A hand pulls a 1.35 kg power supply out of its bay by this part, which also carries the cord guide.

- Datum: x forward from the front panel's face, y right of centre, z up from the underside (mm).
- Reach: at most x 53. Room for fingertips; no sharp front edge.
- Front panel: 0.8 thick, lower edge z 1.1, at the corners (outside y -38.53 and 39.33) 5.3. Behind it two flanges offer weld faces at y -39.68 and 40.48, from x -15 to -1.
- Case floor: 1.0 thick, ends at x -4.7; M3 screws come up through it at (-10.5, ±33.5) and (-37, 33.5).
- Cord guide: sits on top ahead of x 23, with two arms back to x 13 at y -36 to -30 and 18 to 23, and 3 mm studs at (29.3, -18.3) and (29.3, 5.7) that are headed flush below.
- Loads: 100 N forward; 60 N down, 4 from the front end.
- 60,000 a year.

The downward load sets the material. With the front end at x 41.2, 60 N acts 38.6 ahead of the arms: 2,320 N mm. The two side lips, 1.0 thick and 5 high, have 2 x 5² / 6 = 8.3 mm³, so even without the tray they see about 280 MPa. Mild sheet could yield; S355 doesn't. It is 1.0 thick, pressed in a progressive die and painted after welding.

- The front edge is rolled back into an open hem 3.6 high, which is round to the hand. The lips' front ends beside it come as far forward and are 1.0 thick. A square lower corner there, at z 2.4, would be sharp to the hand, so it is rounded to 0.5 and the upper one to 2, and the ends are deburred before painting.
- The finger window is 15 x 59.5, of which 48 lies free between the guide's arms. The bar ahead of it is 18 deep and sees about 27 MPa at 100 N.
- The lips run on under the panel as arms up to z 11.5, flat against the weld faces. The panel's lower corners come within 0.15 of the lips and 0.1 of the tray. As drawn, they are square and bite 0.24 into the tray's bends, which have an inside radius of 1.0, so the panel doesn't seat. The panel's designer is asked to round these two corners to 1.0 before the parts are made; they then clear the bends by at least 0.1.
- The arms turn inward as feet on the floor, with 4.2 holes for pressed-in M3 nuts. The right foot runs back to x -41.5 for the third screw.
- The stud holes are countersunk below, so the heads end flush.

CAD program (CadQuery, mm):

```python
"""Handle. A tray with two lips, a hemmed front edge and a finger window. The lips run on behind the panel as arms with feet."""

import cadquery as cq

WIDTH = 82.55
SIDE = WIDTH / 2
NOSE = -44
REACH = 41.2
BASE_T = 1.0
SKIN_T = 0.8
FRONT_SCREWS = ((-10.5, -33.5), (-10.5, 33.5), (-37, 33.5))  # floor to the handle's feet
FLANGE_X, HANDLE_LIP, HEM_L = -15, 5, 3.5
LIPS = (2 * SKIN_T + BASE_T / 2 - SIDE, SIDE - SKIN_T - BASE_T / 2)  # they lie against the front's flange and cheek
FLOOR_SEAM = -4.5
FOOT_Y = 29
WELD_TOP = 11.5
WINDOW_X, WINDOW_Y = (8, 23), (-35.5, 24)
GUIDE_X = 23
GUIDE_Y = -6.3
GUIDE_L = 12.5
STUD_Y = 12
STUD_HOLE = 3.2
STUD_HEAD = 4.2
POST_D = 4.2


def block(xs, ys, zs):
    """A box between two values on each axis."""
    size = [abs(b - a) for a, b in (xs, ys, zs)]
    return cq.Workplane("XY", origin=(min(xs), min(ys), min(zs))).box(*size, centered=False)


def bent(outer, inner, bends, t, r):
    """A strip of sheet: what is left between two blocks, with inside radius r at the bends."""
    return outer.edges(bends).fillet(r + t).cut(inner.edges(bends).fillet(r))


t, r = BASE_T, 0.8 * BASE_T  # a tighter hem would crack
nose, flat = REACH - r - t, (LIPS[0] + 2 * t, LIPS[1] - 2 * t)

floor_x = (FLOOR_SEAM, REACH - 2.8)
handle = bent(
    block(floor_x, (LIPS[0] - t / 2, LIPS[1] + t / 2), (0, HANDLE_LIP)),
    block(floor_x, (LIPS[0] + t / 2, LIPS[1] - t / 2), (t, HANDLE_LIP)),
    "|X and <Z", t, t,
)
for y in LIPS:
    tip = block((REACH - 4, REACH), (y - t / 2, y + t / 2), (2.4, HANDLE_LIP))
    tip = tip.edges(">X and >Z").fillet(2).edges(">X and <Z").fillet(0.5)  # no square corner meets the hand
    handle = handle.union(tip)

hem = (
    cq.Workplane("ZX", origin=(0, flat[0], 0))
    .moveTo(0, nose - 2)
    .lineTo(0, nose)
    .threePointArc((t + r, REACH), (2 * (t + r), nose))
    .lineTo(2 * (t + r), nose - HEM_L)
    .lineTo(t + 2 * r, nose - HEM_L)
    .lineTo(t + 2 * r, nose)
    .threePointArc((t + r, nose + r), (t, nose))
    .lineTo(t, nose - 2)
    .close()
    .extrude(flat[1] - flat[0])
)
handle = handle.union(hem)

handle = handle.cut(block(WINDOW_X, WINDOW_Y, (0, t)).edges("|Z").fillet(2))

# stake seats, sunk from below: the local y runs along -Y
underside = cq.Workplane(cq.Plane(origin=(0, 0, 0), xDir=(1, 0, 0), normal=(0, 0, -1)))
handle = (
    handle.copyWorkplane(underside)
    .pushPoints([(GUIDE_X + GUIDE_L / 2, -(GUIDE_Y + s * STUD_Y)) for s in (-1, 1)])
    .cskHole(STUD_HOLE, STUD_HEAD, 90, depth=t)
)

for y, s, side, end in zip(LIPS, (-1, 1), ("<Y", ">Y"), (FLANGE_X, NOSE + 2.5)):
    arm = block((FLANGE_X, -1.4), (y - t / 2, y + t / 2), (3.4, WELD_TOP))
    foot_x, toe = (end, FLOOR_SEAM - 1.5), s * FOOT_Y
    foot = bent(
        block(foot_x, (y + s * t / 2, toe), (t, WELD_TOP - 2.5)),
        block(foot_x, (y - s * t / 2, toe), (2 * t, WELD_TOP - 2.5)),
        f"|X and <Z and {side}", t, t,
    )
    handle = handle.union(arm).union(foot)

handle = (
    handle.copyWorkplane(cq.Workplane("XY", origin=(0, 0, 2 * t)))
    .pushPoints(FRONT_SCREWS)
    .hole(POST_D, t)
)

result = handle
```
